A pair of these anchors the rear end of each electric actuator that lifts a mower's cutting deck.

- The pair stands on the top of a 40 mm square steel tube with 4 mm corner radii, so 32 mm of its width is flat.
- Datum: the tube's top face, below the pin. The pin's axis lies 22 mm above it, across the tube.
- The actuator's eye is 19 mm wide and needs a gap of 20 mm, centred on the tube. Its pin is 8 mm.
- The actuator's gear case starts 19 mm from the pin's axis, along the tube, and 6 mm above the tube.
- Load: the actuator pushes with up to 1,800 N, nearly along the tube, so 900 N on each lug. It swings a few degrees as it works.
- Wet grass and dust.
- 1,600 a year.

The force runs along the tube, so a plate standing in that direction takes it edgewise. I use 6 mm S235, laser-cut, welded to the tube and coated with it.

The thickness follows from the flat: 20 mm of gap and two plates of 6 make 32 mm, exactly the flat width of the tube. Both lugs then stand on flat metal, and their inner welds lie on it too. No flat is left outside them: the outer welds run onto the tube's rounded corners, which fall away by 1.4 mm over the first 3 mm, and must fill that as well.

The foot is 36 mm long, 18 each way from the pin, which stays short of the gear case at 19. There the load bends the lug by 900 x 22 = 19,800 Nmm, and 6 x 36² / 6 = 1,296 mm³ carries it at 15 MPa. The sides run straight from the foot to an eye of 11 mm radius.

The hole is 8.3 mm, as cut. The pin bears on it with 900 / (8 x 6) = 19 MPa, so the lug needs no bush for this slow, small swing.

The model, in FreeCAD:

```python
"""Actuator lug, drawn lying flat: the tube's top face is y = 0, x runs along the tube and z across it."""

import math
import FreeCAD as App
import Part
from FreeCAD import Vector

CUT_PLAY = 0.3
PLATE_T = 6
TUBE = 40
RAIL_Z = 297
RAIL_TOP = RAIL_Z + TUBE / 2
SMALL_PIN_D = 8
ACTUATOR_PIN = (-88, 339)


def sin(degrees):
    return math.sin(math.radians(degrees))


def cos(degrees):
    return math.cos(math.radians(degrees))


def polar(radius, degrees, about=(0, 0)):
    return Vector(about[0] + radius * cos(degrees), about[1] + radius * sin(degrees), 0)


def tangent(a, b):
    """For circles (x, y, r) in clockwise order: the angle of the outward normal on the run from a to b."""
    return math.degrees(math.atan2(b[1] - a[1], b[0] - a[0]) + math.acos((a[2] - b[2]) / math.hypot(b[0] - a[0], b[1] - a[1])))


def plate(face, t):
    """A flat piece about its middle plane."""
    return face.translated(Vector(0, 0, -t / 2)).extrude(Vector(0, 0, t))


base = 36
height = ACTUATOR_PIN[1] - RAIL_TOP
radius = 11
hole = SMALL_PIN_D + CUT_PLAY

top = (0, height, radius)
right = (base / 2 - 3, 3, 3)
left = (3 - base / 2, 3, 3)
normal = tangent(top, right)

# Counter-clockwise from the lower left corner
p1 = Vector(-base / 2, 0, 0)
p2 = Vector(base / 2, 0, 0)
p3 = Vector(base / 2, 3, 0)
p4 = polar(3, normal, right)
p5 = polar(radius, normal, top)
p6 = polar(radius, 180 - normal, top)
p7 = polar(3, 180 - normal, left)
p8 = Vector(-base / 2, 3, 0)

outline = Part.Wire([
    Part.LineSegment(p1, p2).toShape(),
    Part.LineSegment(p2, p3).toShape(),
    Part.Arc(p3, polar(3, normal / 2, right), p4).toShape(),
    Part.LineSegment(p4, p5).toShape(),
    Part.Arc(p5, polar(radius, 90, top), p6).toShape(),
    Part.LineSegment(p6, p7).toShape(),
    Part.Arc(p7, polar(3, 180 - normal / 2, left), p8).toShape(),
    Part.LineSegment(p8, p1).toShape(),
])

lug = plate(Part.Face(outline), PLATE_T)
pin_hole = Part.makeCylinder(hole / 2, PLATE_T + 2, Vector(0, height, -PLATE_T / 2 - 1))

result = lug.cut(pin_hole)
Part.show(result)
```
